Design the cross wall that ends the air duct inside a compressor's base and helps to hold up the deck.

Measure from the wall's rear face, the base's centre line and the ground. Across counts positive to the right, seen from behind. The base's side walls have their inner faces at ±298 mm, and the deck's underside is at 238. Along the ground, 2 mm soles run inward from the sides, with an inside bend radius of 2 mm. Two fork tunnels pass through, centred at ±170, 130 wide and 64 high, with 3 mm corners. A deck beam begins 28 mm in front of the rear face.

A hose grommet for a 38 mm hole sits at 10 across and 100 up, and a tube grommet for a 22 mm hole at −190 and 180. The duct's floor has M6 threads at ±60, 15 up.

The drive's feet may put 400 N on the deck here. It stays in for good; 1,500 a year.

A flat sheet would shut the duct, but this wall also carries load and needs faces to weld to. It is 2 mm steel DC01, laser cut, folded, and powder coated after welding.

Rims 25 mm deep run along both sides and the top. They fold forward and stop 3 mm short of the beam. The top rim lies under the deck and the side rims against the base's walls, ready for spot welds.

The lower edge stands 4 mm above the ground, which clears the soles and their bends. The tunnel openings are 131 mm wide, so each tunnel has 0.5 mm a side. With 0.1 mm a side, a channel folded to 130 ± 0.3 mm could come out 0.1 mm wider than its opening. The 131 mm leaves at least 0.35 mm a side and a gap that a weld still bridges. The same tunnels pass through the base's two end walls, so I ask the designer of those for 131 mm openings too.

For 400 N in the middle of the 596 mm span, I count only the 174 mm above the tunnels, less the 38 mm hose hole. The stress is 59,600 N mm / (2 × 136² / 6) = 10 MPa.

The duct floor's screws pass through 6.6 mm holes.

CAD program (OpenSCAD, mm):

```openscad
// Base baffle.

$fn = 96;

CLEAR_M6 = 6.6;
WIDTH = 600;
SIDE = WIDTH / 2;
DECK = 240;
BASE_T = 2;
FRAME_T = 1.5;
RIM = 25;
FORK_W = 130;  // tunnels for the forks of a lift truck
FORK_PLAY = 0.5;  // on each side of a tunnel, which may be folded 0.3 too wide
FORK_H = 64;
FORK_YS = [-170, 170];
FLOOR_Z = 30;
HOSE_HOLE = 38;  // the nuts pass before the split grommets go in
HOSE_GROMMET = [10, 100];  // (y, z)
GROMMET_D = 22;
BASE_GROMMET = [-190, 180];  // for the sensing tube
SCREW_IN = 15;  // from the duct floor's top down to the screws in that floor's flange
FLOOR_SCREWS = [for (y = [-60, 60]) [y, FLOOR_Z - SCREW_IN]];

inner = SIDE - BASE_T;
bottom = 2 * BASE_T;
top = DECK - BASE_T;
bend = 2 * BASE_T;  // outer radius of a fold

function arc(r, from, to, steps = $fn / 4) =
    [for (i = [0 : steps])
        let (a = from + (to - from) * i / steps)
        [bend + r * cos(a), bend + r * sin(a)]];

module rounded_rectangle(width, height, radius) {
    offset(r = radius)
        square([width - 2 * radius, height - 2 * radius], center = true);
}

// A folded edge: the sheet runs along x, the flange rises along y.
module flange(t, depth, length) {
    linear_extrude(length)
        polygon(concat(
            [[3 * t, 0]],
            arc(bend, 270, 180),
            [[0, depth], [t, depth]],
            arc(bend - t, 180, 270),
            [[3 * t, t]]
        ));
}

// The flat of the sheet, drawn in y and z.
module panel() {
    difference() {
        translate([-inner + bend, bottom])
            square([2 * (inner - bend), top - bend - bottom]);

        for (y = FORK_YS)
            translate([y, 0])
                rounded_rectangle(FORK_W + 2 * FORK_PLAY, 2 * FORK_H, 2 * FRAME_T);

        translate(HOSE_GROMMET) circle(d = HOSE_HOLE);
        translate(BASE_GROMMET) circle(d = GROMMET_D);
        for (p = FLOOR_SCREWS)
            translate(p) circle(d = CLEAR_M6);
    }
}

union() {
    translate([-BASE_T, 0, 0])
        rotate([90, 0, 90])
            linear_extrude(BASE_T) panel();

    // side flanges
    for (m = [0, 1])
        mirror([0, m, 0])
            translate([0, -inner, bottom])
                rotate([0, 0, 90])
                    flange(BASE_T, RIM, top - bend - bottom);

    // top flange
    translate([0, -inner + bend, top])
        rotate([0, 90, 90])
            flange(BASE_T, RIM, 2 * (inner - bend));
}
```
